Body of a robot arm's wrist joint, 1,800 a year. Datum: joint axis z, with z = 0 on the next link's face.

- Drive unit, entering from the z = 13 end: 67 mm body, 80 mm flange with its rear face at z = 45. Twelve M3 x 25 screws on a 74 mm circle (15° + n × 30°) pass 9.5 mm of the unit before its threads. On the same circle: M3 studs at 60°, 180° and 300°, a 5 mm pin at 90°.
- A flat seal slides on the end face at z = 13.
- Previous link: 96 mm face at x = 63, centred on z = 64, with a 42 mm spigot. On a 58 mm circle, counted from +z toward -y: a 3 mm dowel at 15°, and six M4 that enter from the link at n × 60° or from inside at 30° + n × 60°.
- Cap: centred in a 93 mm bore. Its 2 mm gasket's mid-plane crosses the axis at z = 93 and rises 1 in 2 toward +x.
- 87 Nm about z; splashes.
- Cutters stand out ten diameters at most.

The part is a barrel with a side branch, hollow and wider inside than at its flange. That calls for a sand core, so it is gravity cast in A356, then milled and painted. Walls are 3.5 mm.

The drive unit bolts to an inner ledge 6 mm thick, bored 67.04 mm. An M3 x 25 screw then has 25 - 6 - 9.5 = 9.5 mm of thread. The ledge's holes are drilled from the mouth and end 38 mm in. A usual 3.4 mm drill would stand out 11 diameters, so the holes are 4 mm, which makes 9.5. The close-fitting pin hole does the clocking.

Where the branch opens, the ledge would lose its wall. A web with 4 mm haunches ties it there to the branch's sides and flange.

The 7 mm flange has six M4 threads and six plain holes in turn, so one casting suits both ways of bolting. The outer blend is tight above and below the branch and wide on its flanks.

The model, in FreeCAD:

```python
"""Small housing."""

import math

import FreeCAD as App
import Part
from FreeCAD import Vector

CLEARANCE = {2: 2.4, 3: 3.4, 4: 4.5, 5: 5.5, 6: 6.6}
HEAD = {2: 3.8, 3: 5.5, 4: 7, 5: 8.5, 6: 10}


class J:
    r, mouth, branch_r, branch_z, branch_face = 50, 13, 48, 64, 63
    blend, seam, seam_slope = (3, 10, 16), 29, 0.5
    wall, flange, pilot_r, bolt_r = 3.5, 7, 21, 29
    coupling_screw, link_screw, dowel = (4, 12), (4, 20), (3, 12)
    spline_z, gear_bolt_r, spline, race_width, hat = 11.5, 37, 6.5, 16.5, 2.5
    ledge, ledge_hole, module_pin = 6, 4, (5, 3)
    shell_r = 33.5


GASKET_GAP = 2
FIT = 0.02
LEAD_IN = 0.5
PLATE, SHELL_FLANGE, HAUNCH = 3, 4, 4
MODULE_DOWEL_ANGLE = 90
DOWEL_ANGLE = 15
COUPLING_ANGLES = range(0, 360, 60)
LINK_ANGLES = range(30, 360, 60)
HOUSING_ANGLES = range(15, 360, 30)
POST_ANGLES = range(60, 360, 120)

# the stack, from the output to the cap
J.bore_r = J.r - J.wall
J.race_z = J.spline_z + J.spline
J.hat_z = J.race_z + 1 + J.race_width
J.plate_z = J.hat_z + J.hat
J.shell_z = J.plate_z + PLATE
J.ledge_z = J.shell_z + SHELL_FLANGE
J.ledge_top = J.ledge_z + J.ledge
J.head_seat_r = J.bolt_r + HEAD[J.link_screw[0]] / 2 + 1


def polar(r, angle, z=0):
    return Vector(r * math.cos(math.radians(angle)), r * math.sin(math.radians(angle)), z)


def circle_of(r, angles, z=0):
    """Places on a hole circle."""
    return [polar(r, a, z) for a in angles]


def polygon_face(points):
    return Part.Face(Part.makePolygon(points + points[:1]))


def half_section(corners):
    return polygon_face([Vector(r, 0, z) for r, z in corners])


def pin(d, depth):
    """What a drill takes out below a place, with 1 to spare above it."""
    return Part.makeCylinder(d / 2, depth + 1, Vector(0, 0, -depth))


def at(places, tool):
    return [tool.translated(place) for place in places]


def branch_face():
    """The frame of the face at the end of the branch; +z looks out of it."""
    turn = App.Rotation(Vector(0, 0, 1), Vector(0, -1, 0), Vector(1, 0, 0))
    return App.Placement(Vector(J.branch_face, 0, J.branch_z), turn)


def seam_height(x, lift=0):
    return J.branch_z + J.seam + J.seam_slope * x + lift * math.hypot(1, J.seam_slope)


def blend(r, branch_r, on_barrel, on_branch, flank, side):
    """One side of the leaf-shaped blend between a barrel and its branch: tight above and below, wide on the flank."""
    sink, sections = 0.1, []
    for angle in range(0, 181, 5):
        s, c = side * math.sin(math.radians(angle)), math.cos(math.radians(angle))
        place = lambda x, rho: Vector(x, rho * s, rho * c)
        tight = 0.75 - 0.25 * c
        corner = math.sqrt(r ** 2 - (branch_r * s) ** 2)
        lean = math.atan2(branch_r * s, corner)
        run = math.hypot(on_barrel * tight, flank * s) / math.hypot(s, math.cos(lean) * c)
        swing = lean + run * s / r
        rho = r * math.sin(swing) / s if 0 < angle < 180 else branch_r + run
        foot = place((r - sink) * math.cos(swing), rho - sink * math.sin(swing) * s)
        tip = place(corner + math.hypot(on_branch * tight, flank * s), branch_r - sink)
        root = place(corner - 4, branch_r - 6)
        curve = Part.BezierCurve()
        curve.setPoles([foot, place(corner, branch_r), tip])
        sections.append(Part.Wire([curve.toShape(), Part.makeLine(tip, root), Part.makeLine(root, foot)]))
    return Part.makeLoft(sections, True, False, False, 8)


def branched(r, branch_r, branch_z, legs):
    """A barrel along z with a blended branch along x, both longer than any housing."""
    barrel = Part.makeCylinder(r, 2.2 * branch_z).rotated(Vector(0, 0, 0), Vector(0, 0, 1), 180)
    branch = Part.makeCylinder(branch_r, r + 30, Vector(0, 0, branch_z), Vector(1, 0, 0))
    blends = [blend(r, branch_r, *legs, side).translated(Vector(0, 0, branch_z)) for side in (1, -1)]
    return barrel.fuse(branch).fuse(blends).removeSplitter()


def housing_skin():
    return branched(J.r, J.branch_r, J.branch_z, J.blend)


def ledge_web():
    """Where the branch opens, it ties the ledge to the branch's walls and flange, into which it runs with haunches"""
    inner, back, far = J.bore_r + 0.5, J.branch_face - J.flange, 4 * HAUNCH
    across = lambda r, z: math.sqrt(r ** 2 - (J.branch_z - z) ** 2)
    low = across(J.branch_r - J.wall, J.ledge_z - HAUNCH) - 0.5
    high = across(J.branch_r - J.wall, J.ledge_top) - HAUNCH
    side = [(low, J.ledge_z), (low, J.ledge_z - far), (high + far, J.ledge_z - far), (high + far, J.ledge_top + far), (high, J.ledge_top)]
    outline = side + [(-y, z) for y, z in side[::-1]]
    web = polygon_face([Vector(0, y, z) for y, z in outline]).extrude(Vector(back + 1, 0, 0))
    corners = [e for e in web.Edges
               if e.BoundBox.XLength > back and J.ledge_z - 0.1 < e.CenterOfMass.z < J.ledge_top + 0.1]
    web = web.makeFillet(HAUNCH, corners)

    # a window for the cutter that seats the link screws' heads
    x, y, w = (inner + back) / 2 + 1, across(J.head_seat_r, J.ledge_top), (back - inner + 1) / 2
    slot = Part.Wire([
        Part.LineSegment(Vector(x - w, -y, 0), Vector(x - w, y, 0)).toShape(),
        Part.Arc(Vector(x - w, y, 0), Vector(x, y + w, 0), Vector(x + w, y, 0)).toShape(),
        Part.LineSegment(Vector(x + w, y, 0), Vector(x + w, -y, 0)).toShape(),
        Part.Arc(Vector(x + w, -y, 0), Vector(x, -y - w, 0), Vector(x - w, -y, 0)).toShape(),
    ])
    window = Part.Face(slot).extrude(Vector(0, 0, 2 * J.branch_z))
    return web.cut([Part.makeCylinder(inner - 0.2, 2 * J.branch_z), window])


def housing_room():
    """The hollow of a housing, less the ledge that the module bolts to, its web, and the flange of the branch"""
    back, corner = -J.flange, J.branch_r - J.wall
    inner, outer = J.shell_r + FIT, J.bore_r + 0.5
    ledge = [(inner, J.ledge_z), (outer, J.ledge_z), (outer, J.ledge_top), (inner, J.ledge_top)]
    flange = [(J.pilot_r, back), (corner - 2, back), (corner + 0.5, back - 2.5),
              (J.r + 10, back - 2.5), (J.r + 10, 30), (J.pilot_r, 30)]
    ledge, flange = [half_section(corners).revolve(Vector(0, 0, 0), Vector(0, 0, 1), 360) for corners in (ledge, flange)]
    room = branched(J.bore_r, J.branch_r - J.wall, J.branch_z, J.blend)
    room = room.cut(ledge)
    room = room.cut(flange.transformed(branch_face().toMatrix()))
    return room.cut(ledge_web()).removeSplitter()


def lead_in(r, size=LEAD_IN):
    """The chamfer at the mouth of a bore."""
    return Part.makeCone(r - size, r + 2 * size, 3 * size, Vector(0, 0, -2 * size))


def face_holes(depth, *circles, dowel=DOWEL_ANGLE):
    """The dowel hole of a bolting face at z = 0, and its circles (r, angles, d) of tapped or plain holes"""
    return [hole for r, angles, d in (*circles, (J.bolt_r, [dowel], J.dowel[0] + FIT)) for hole in at(circle_of(r, angles), pin(d, depth))]


def coupling_threads():
    return J.bolt_r, COUPLING_ANGLES, J.coupling_screw[0]


def link_holes():
    return J.bolt_r, LINK_ANGLES, CLEARANCE[J.link_screw[0]]


# The skin ends at the mouth, at the branch's face and at the seam
left, wide = -J.r - 10, J.r + 10
bounds = polygon_face([
    Vector(left, -wide, J.mouth),
    Vector(J.branch_face, -wide, J.mouth),
    Vector(J.branch_face, -wide, seam_height(J.branch_face, -GASKET_GAP / 2)),
    Vector(left, -wide, seam_height(left, -GASKET_GAP / 2)),
]).extrude(Vector(0, 2 * wide, 0))
part = housing_skin().common(bounds)
part = part.cut(housing_room())

face = branch_face().toMatrix()
holes = [lead_in(J.pilot_r), *face_holes(J.flange + 1, coupling_threads(), link_holes())]
part = part.cut([hole.transformed(face) for hole in holes])

# The module's screws, the posts' studs and the diamond pin; each hole is wide enough for a drill that reaches it from the mouth
part = part.cut([
    lead_in(J.shell_r + FIT).rotated(Vector(0, 0, 0), Vector(1, 0, 0), 180).translated(Vector(0, 0, J.ledge_z)),
    *at(circle_of(J.gear_bolt_r, [*HOUSING_ANGLES, *POST_ANGLES], J.ledge_top), pin(J.ledge_hole, J.ledge + 1)),
    *at(circle_of(J.gear_bolt_r, [MODULE_DOWEL_ANGLE], J.ledge_top), pin(J.module_pin[0] + FIT, J.ledge + 1)),
])

result = part.removeSplitter()
Part.show(result)
```
